Please design the long side member of a welding cell's skid. The skid is 2,460 mm long and 940 mm wide outside. End members, 100 mm high and wide, meet this one flush at both corners, and cross members 740 mm long run between the two sides. Feet touch its underside, and a deck and pads lie on top, 100 mm higher.

A fork truck lifts the cell from the side. Measured from one end of the skid, the blades pass at 374 and 1,279 mm, at mid-height, through sleeves with a clear opening of 150 × 50 mm. These butt against the member's inner face. Lifting bends it by about 1,600 N m at the second opening, with 2.1 kN of shear, and by about 900 N m at the first, with 3.7 kN, since half of the heavy pedestal's load stands between that opening and the skid's end; allow double for jolts. It is used indoors. We need 200 a year.

The neighbours set a 100 mm square outline, so what I choose is the section within it. Box tube of S235, 100 × 100 × 6, resists bending both ways and gives flat faces for feet and deck. It is sawn to 2,460 mm with a 45° mitre at each end, so the corners close without end plates.

The fork openings go through both walls, 150 × 50 mm with 6 mm corner radii, and are milled. They leave 25 mm of tube above and below. At the second opening the bending gives about 27 N/mm². The shear bends the two remaining strips over the 150 mm gap and adds about 42. Doubled for jolts, that is some 140 N/mm². The first opening has less bending but more shear, which give about 15 and 74 N/mm², so it governs: doubled, some 180 N/mm², still under the 235 of the steel, before the sleeves help. Both openings sit at mid-height, where the webs carry least of the bending.

The part in build123d (millimetres):

```python
"""Side rail, along x with its middle at the origin and its inner face toward +y.

SKID_X (the skid's middle) and FORK_X are measured from a point 430 mm in from the skid's end.
"""

import math
from build123d import *

SKID_X = 800
SKID_L = 2460
RAIL, RAIL_WALL, RAIL_R = 100, 6, 12
FORK_X = (-56, 849)
FORK = (150, 50)
X, Y, Z = Vector(1, 0, 0), Vector(0, 1, 0), Vector(0, 0, 1)


def polygon(points):
    """A face through the points; a third number breaks that corner by so much."""
    out = []
    for before, here, after in zip(points[-1:] + points, points, points[1:] + points[:1]):
        p = Vector(*here[:2])
        out += [p + (Vector(*q[:2]) - p).normalized() * here[2] for q in (before, after)] if len(here) > 2 else [p]
    face = Face(Wire.make_polygon(out))
    return face if face.normal_at().Z > 0 else Face(Wire.make_polygon(out[::-1]))


def wrap(circles, inset=0):
    """The face that a band encloses, laid anticlockwise round circles (x, y, r); a negative r makes a hollow curve."""
    circles = [(Vector(x, y), r - inset) for x, y, r in circles]
    normals = []
    for (a, ra), (b, rb) in zip(circles, circles[1:] + circles[:1]):
        normals.append(math.atan2((b - a).Y, (b - a).X) - math.acos((ra - rb) / (b - a).length))
    edges, ray = [], lambda t: Vector(math.cos(t), math.sin(t))
    for k, (c, r) in enumerate(circles):
        t0, t1, (b, rb) = normals[k - 1], normals[k], circles[(k + 1) % len(circles)]
        sweep = (t1 - t0) % math.tau if r > 0 else -((t0 - t1) % math.tau)
        edges.append(Edge.make_three_point_arc(c + ray(t0) * r, c + ray(t0 + sweep / 2) * r, c + ray(t1) * r))
        edges.append(Edge.make_line(c + ray(t1) * r, b + ray(t1) * rb))
    return Face(Wire(edges))


def rounded_box(size, r, about=(0, 0)):
    return wrap([(about[0] + i * (size[0] / 2 - r), about[1] + j * (size[1] / 2 - r), r) for i, j in ((1, -1), (1, 1), (-1, 1), (-1, -1))])


def along_x(face, x0, x1, mode=Mode.ADD, taper=0):
    """Extrudes a face drawn in y and z."""
    extrude(Plane.YZ.offset(x0) * face, abs(x1 - x0), dir=X * math.copysign(1, x1 - x0), taper=taper, mode=mode)


def along_y(face, y0, y1, mode=Mode.ADD, taper=0):
    """Extrudes a face drawn in x and z."""
    flat = Plane.XZ.offset(-y0) * face
    extrude(flat if y1 < y0 else -flat, abs(y1 - y0), dir=Y * math.copysign(1, y1 - y0), taper=taper, mode=mode)


def along_z(face, z0, z1, mode=Mode.ADD, taper=0):
    flat = Pos(0, 0, z0) * face
    extrude(flat if z1 > z0 else -flat, abs(z1 - z0), dir=Z * math.copysign(1, z1 - z0), taper=taper, mode=mode)


def box_tube(w, h, wall, r, length, mitred=False):
    """Hollow section along x, w wide in y; mitres shorten its +y side."""
    along_x(rounded_box((w, h), r), -length / 2, length / 2)
    along_x(rounded_box((w - 2 * wall, h - 2 * wall), r - wall), -length / 2, length / 2, Mode.SUBTRACT)
    if mitred:
        for s in (-1, 1):
            along_z(polygon([(s * (length / 2 + 1), -w / 2 - 1), (s * (length / 2 + 1), w / 2 + 1), (s * (length / 2 - w - 1), w / 2 + 1)]), -h, h, Mode.SUBTRACT)


with BuildPart() as p:
    box_tube(RAIL, RAIL, RAIL_WALL, RAIL_R, SKID_L, mitred=True)
    for x in FORK_X:
        along_y(rounded_box(FORK, 6, (x - SKID_X, 0)), -RAIL, RAIL, Mode.SUBTRACT)

result = p.part
```
